- Closes most of a hand hole in a robot's hollow lower arm, and lets one cable bundle in.
- Datum: the middle of four M6 threads at ±47 mm across and ±65 mm along the arm.
- The hole is 72 mm wide. It runs from 100 mm below the datum to 75 mm above it.
- Round it lies a flat machined pad, 113.5 mm wide, from 178.7 mm below to 93.7 mm above, with 16.7 mm corners.
- The 20 mm bundle comes from below on the centreline, just outside the pad. It is clamped inside the arm 40 mm above the datum, 78 mm deep and, seen from outside, 19 mm to the right of the centreline.
- The bundle is already laid when the cover goes on.
- Push-on rubber trim guards the edges it may touch, and takes 1.5 mm off each.
- No sealing needed; only the cover's own weight to carry.
- 50 a year.

Since the bundle is already in place, a closed hole won't do: the cover has to slide on round it. So I give the plate a slot that is open at its lower end, which makes it a broad U.

The slot is 36 mm wide, or 33 mm with the trim on, which leaves the 20 mm bundle 6.5 mm at each side while it lies on the centreline. On its way down through the slot it may drift about 5 mm toward its clamp, which still leaves 1.5 mm on that side. It ends 15 mm above the datum. From the pad's surface the bundle can thus slope gently down to its clamp, 25 mm further up.

The plate is 112 mm wide, and runs from 105 mm below the datum to 93 mm above it. It overlaps the hole by 20 mm at the sides and stays on the pad, but for its two upper corners, which reach 0.9 mm past the pad's rounder ones.

With no load to carry, 2 mm DC01 sheet is enough, and push-on trim grips it well. It is laser-cut flat with four 6.6 mm holes and 12 mm corners, then painted like the arm.

The part in CadQuery (millimetres):

```python
"""Arm cover. The origin is the middle of the four screw holes, on the pad's face; z points out of the arm and y down it, so the slot opens toward +y."""

import cadquery as cq

CLEAR = {3: 3.4, 4: 4.5, 5: 5.5, 6: 6.6, 8: 9, 10: 11, 12: 13.5, 16: 17.5, 20: 22}

outline = [(-56, -93), (56, -93), (56, 105), (18, 105), (18, -15), (-18, -15), (-18, 105), (-56, 105)]
thick = 2
radius = 12

result = (
    cq.Workplane("XY")
    .polyline(outline)
    .close()
    .extrude(thick)
    .edges("|Z")
    .fillet(radius)
    .faces(">Z")
    .workplane(origin=(0, 0, thick))
    .rarray(94, 130, 2, 2)
    .hole(CLEAR[6])
)
```
